Inside a thermal overload relay, a spring blade opens the 220 V coil circuit of a contactor, 0.12 A holding and 0.9 A closing. Two terminals connect that switch to outside wires, and one shape should serve for both. Distances run inward from an M4 wire screw tightened to 1.2 N·m. A 2.9 mm screw fixes each terminal to the plastic case at 9.5 mm. The first carries a silver-alloy disc, 4 mm across, brazed underneath at 15.5 mm. The second has the blade, 6 mm wide, soldered on top from 6.5 to 13.5 mm, from where it slopes upward. Each lies in a trough 8.4 mm wide, which widens to 11.8 mm round the wire screw, from 4.3 mm inward of it, for the wire's clamp, and is open at the wire's end, where the case's face is about 5 mm behind the wire screw; a moving rocker passes 20.6 mm in front of the first one's screw. Below the wire screw is a clear hole, 5.4 mm across for the first 1.5 mm, then 4.5 mm across to a depth of 8.2 mm for the screw's end. Two per relay make 40,000 a year.

A flat strip, turned end for end, can serve as either terminal, so one stamping tool makes all 40,000. Only what is joined to it differs: a disc below or a blade above.

It is brass, 1.2 mm thick and 8 mm wide, a close fit in the trough, whose walls hold it against the wire screw's torque. Silver plating takes both brazing and soft solder.

The strip ends 2.5 mm past the disc's centre, which supports the whole disc and leaves 2.6 mm to the rocker. On the other terminal that same length lies under the upper part of the blade's slope and 1 mm beyond, and does not touch it.

The M4 thread needs more than the sheet's thickness. A collar drawn 1.3 mm down gives 2.5 mm, about three and a half turns, and fits the hole below. The fixing hole is 3.4 mm, so the disc can be set in line before the screw is tightened.

CAD program (build123d, mm):

```python
"""Control terminal."""

from build123d import *

CLEAR = {3: 3.4, 3.5: 3.9, 4: 4.5, 5: 5.5, 6: 6.6}  # clearance holes
COLLAR_H = {(3, 1.2): 1.1, (4, 1.2): 1.3, (4, 2): 1.7, (5, 2): 2}  # drawn and tapped collars, by thread and sheet
UP = (Align.CENTER, Align.CENTER, Align.MIN)
STRIP_T, STRIP_W = 1.2, 8  # the strip's thickness and width
CONTROL_FIXING = 9.5
CONTROL_TIP = 15.5


def about(middle, half):
    return middle - half, middle + half


def both(half):
    return about(0, half)


def rectangle(xs, ys, r=0):
    return [(xs[0], ys[0], r), (xs[1], ys[0], r), (xs[1], ys[1], r), (xs[0], ys[1], r)]


def profile(corners, plane=Plane.XY):
    """A sketch through corners (x, y, radius)."""
    with BuildSketch(plane) as sketch:
        Polygon(*[c[:2] for c in corners], align=None)
        for x, y, r in corners:
            if r:
                fillet(sketch.vertices().sort_by_distance((x, y, 0))[0], r)
    return sketch.sketch


def slab(corners, z0, z1, mode=Mode.ADD):
    extrude(profile(corners, Plane.XY.offset(z0)), z1 - z0, dir=(0, 0, 1), mode=mode)


def pins(places, d, z0, z1, mode=Mode.ADD):
    with Locations(*[(x, y, z0) for x, y in places]):
        Cylinder(d / 2, z1 - z0, align=UP, mode=mode)


def holes(places, d, z0, z1):
    pins(places, d, z0, z1, Mode.SUBTRACT)


def tapped_collars(places, d, t, z=0):
    """Threads in collars drawn down from a sheet that lies on z."""
    pins(places, d + t, z - COLLAR_H[d, t], z)
    holes(places, d, z - COLLAR_H[d, t], z + t)


CONTROL_OUTLINE = rectangle(both(STRIP_W / 2), (-5, CONTROL_TIP + 2.5), 1)

with BuildPart() as terminal:
    slab(CONTROL_OUTLINE, 0, STRIP_T)
    holes([(0, CONTROL_FIXING)], CLEAR[3], 0, STRIP_T)
    tapped_collars([(0, 0)], 4, STRIP_T)

result = terminal.part
```
